- Turns a soft conical valve plug from a motor's coupling, and passes a spring's force to it.
- Distances run forward from the valve's mounting face, along the axis.
- Plug: rear face at 7 mm, with a slot 2.2 wide and 2.4 deep, its middle 0.8 mm off the axis. It moves up to 1.4 mm forward as it wears.
- Coupling: a 7.5 mm nose ending at 2.2, with a slot 2.2 wide down to −2.2, also 0.8 off the axis and at right angles to the plug's.
- Spring: 12.5 outside, 8.5 inside, rear end at −0.9; gives 55 N at a length of 7.1 mm.
- Surrounding bore: 13 mm.
- Motor and valve axes may be slightly out of line, and the plug must seat freely.
- Torque: 0.25 N m if the plug sticks.
- Yearly need: 1,500.

A rigid link would press the plug to one side, so the stem floats. It has a blade at the rear and a tongue across it at the front, each 2.1 mm thick in a 2.2 mm slot, and slides in both directions like the disc of an Oldham coupling. Both stand 0.8 mm off the axis, so the plug can't be assembled half a turn out.

The 12.8 mm flange puts the spring at 6.2 mm, which gives its 55 N, and spreads the force over the plug's rear face. The tongue is 2.2 mm long and doesn't bottom in its slot. An 8.3 mm shoulder centres the spring.

The blade is 4.4 mm long. It overlaps the coupling by 3.4 mm when new and 2 mm when the plug is worn. Being off the axis, it is only 6.5 mm wide at its outer face. At 0.25 N m a section of 6.5 × 2.1 mm sees about 32 MPa in torsion, little for 303 stainless. The stem is turned, then blade and tongue are milled.

The part in build123d (millimetres):

```python
"""Valve stem."""

import math
from build123d import *

EDGE = 0.3  # broken edges
PLUG_BACK = 7
STEM_END, BLADE_ROOT, STEM_FLANGE_D, STEM_FLANGE_T = -1.2, 3.2, 12.8, 0.8  # the flange floats in the retainer's bore
STEM_PILOT_D = 8.3  # centres the spring
BLADE_T = 2.1
BLADE_LEAD = 0.5
TONGUE_D = 7.6
TONGUE_L = 2.2
BLADE_OFFSET = 0.8  # blade, tongue and their slots lie off the axis, so that the plug meets the motor one way only
BLADE_ANGLE = 90  # the blade stands across the tongue, as in an Oldham coupling
SPRING_SEAT = PLUG_BACK - STEM_FLANGE_T
NOSE_D = 7.5
SIDES = (-1, 1)


def half_section(outside, inside=(), plane=Plane.XZ):
    """Half the section of a turned piece, from its (diameter, z) outside and inside, both rising."""
    inside = inside or [(0, outside[0][1]), (0, outside[-1][1])]
    with BuildSketch(plane) as section:
        with BuildLine():
            Polyline(*[(d / 2, z) for d, z in [*outside, *inside[::-1]]], close=True)
        make_face()
    return section.sketch


def rounded_outline(corners, plane=Plane.XY):
    """A face from its corners (u, v, radius)."""
    with BuildSketch(plane) as outline:
        with BuildLine():
            Polyline(*[c[:2] for c in corners], close=True)
        make_face()
        for u, v, radius in corners:
            if radius:
                fillet(outline.vertices().sort_by_distance((u, v, 0))[0], radius)
    return outline.sketch


TONGUE_END = PLUG_BACK + TONGUE_L
STEM_OUTSIDE = [(NOSE_D - 2 * EDGE, STEM_END), (NOSE_D, STEM_END + EDGE), (NOSE_D, BLADE_ROOT), (STEM_PILOT_D, BLADE_ROOT),
                (STEM_PILOT_D, SPRING_SEAT), (STEM_FLANGE_D, SPRING_SEAT), (STEM_FLANGE_D, PLUG_BACK), (TONGUE_D, PLUG_BACK),
                (TONGUE_D, TONGUE_END - EDGE), (TONGUE_D - 2 * EDGE, TONGUE_END)]
STEM_BLADES = {"tongue": (PLUG_BACK, TONGUE_END, EDGE, 0), "blade": (BLADE_ROOT, STEM_END, BLADE_LEAD, BLADE_ANGLE)}  # root, end, lead-in and angle

with BuildPart() as stem:
    revolve(half_section(STEM_OUTSIDE), Axis.Z)
    for root, end, lead, angle in STEM_BLADES.values():
        for side in SIDES:
            flank, outside = BLADE_OFFSET + side * BLADE_T / 2, side * STEM_FLANGE_D
            cheek = [(flank, root, 0), (flank, end + math.copysign(lead, root - end), 0), (flank - side * lead, end, 0), (outside, end, 0), (outside, root, 0)]
            extrude(rounded_outline(cheek, Plane.YZ.rotated((0, 0, angle))), amount=STEM_FLANGE_D, both=True, mode=Mode.SUBTRACT)

result = stem.part
```
